When a loading drawer is pulled right out of a robot cell, its back wall, 84 mm wide, and the rails to either side of it fill the lower part of the window it came through; this piece must close the rest, so that no hand gets in, and the operator should still see inside. The window is 122 mm wide, and its top edge is 32 mm above the top of the drawer's back wall. The rails reach only to 21 mm below the wall's top. The wall is 3 mm sheet with a tapped bar behind it: two M4 threads, 25 mm either side of the middle and 10 mm below the wall's top. Assume a push of 100 N at the upper edge, and water drops. 50 a year.

It has to be clear and survive a shove, so I use polycarbonate, routed from 5 mm sheet.

The pane is 118 x 50 mm. That leaves 2 mm to the window at the sides and top: too little for a finger, enough for the drawer's play. It laps 20 mm down over the back wall and stands 30 mm above it. The lap also closes the window beside the wall, down to 1 mm above the rails.

A push of 100 N at the upper edge bends it over the wall's top with 3 Nm. On a section of 118 x 5² / 6 = 492 mm³ that is 6 MPa, or 9 MPa if only the 84 mm that bear on the wall are counted, far below what polycarbonate bears.

Two 4.5 mm holes, 25 mm either side of the middle and 10 mm above the lower edge, take M4 screws that clamp pane, wall and bar together; without these holes the pane can't be screwed on. They are wider than the screws, so the plastic isn't wedged. The corners are rounded to 4 mm.

The model, in FreeCAD:

```python
"""Drawer guard. A clear pane on the drawer's back wall, which shuts the top of the feed window.

It is drawn lying flat: x = 0 is its middle, and y runs up from its lower edge, 20 mm below the wall's top.
"""

import FreeCAD as App
import Part
from FreeCAD import Vector

DRAWER_W = 130
DRAWER_WALL_Z = 926
GUARD_PANE_T = 5
WINDOW_W = DRAWER_W - 8
WINDOW_Z = 958
FLAG = (125, 20, 5)

GUARD_PANE_Z = DRAWER_WALL_Z - FLAG[1]
t = GUARD_PANE_T
SCREW_HOLE = 4.5  # clears an M4 screw
SCREWS_AT = [(-25, FLAG[1] / 2), (25, FLAG[1] / 2)]  # over the threads in the bar behind the wall

part = Part.makeBox(WINDOW_W - 4, WINDOW_Z - 2 - GUARD_PANE_Z, t, Vector(2 - WINDOW_W / 2, 0, 0))
corners = [e for e in part.Edges if abs(e.CenterOfMass.z - t / 2) < 0.01]
part = part.makeFillet(4, corners)
for x, y in SCREWS_AT:
    part = part.cut(Part.makeCylinder(SCREW_HOLE / 2, t + 2, Vector(x, y, -1)))  # right through

result = part
Part.show(result)
```
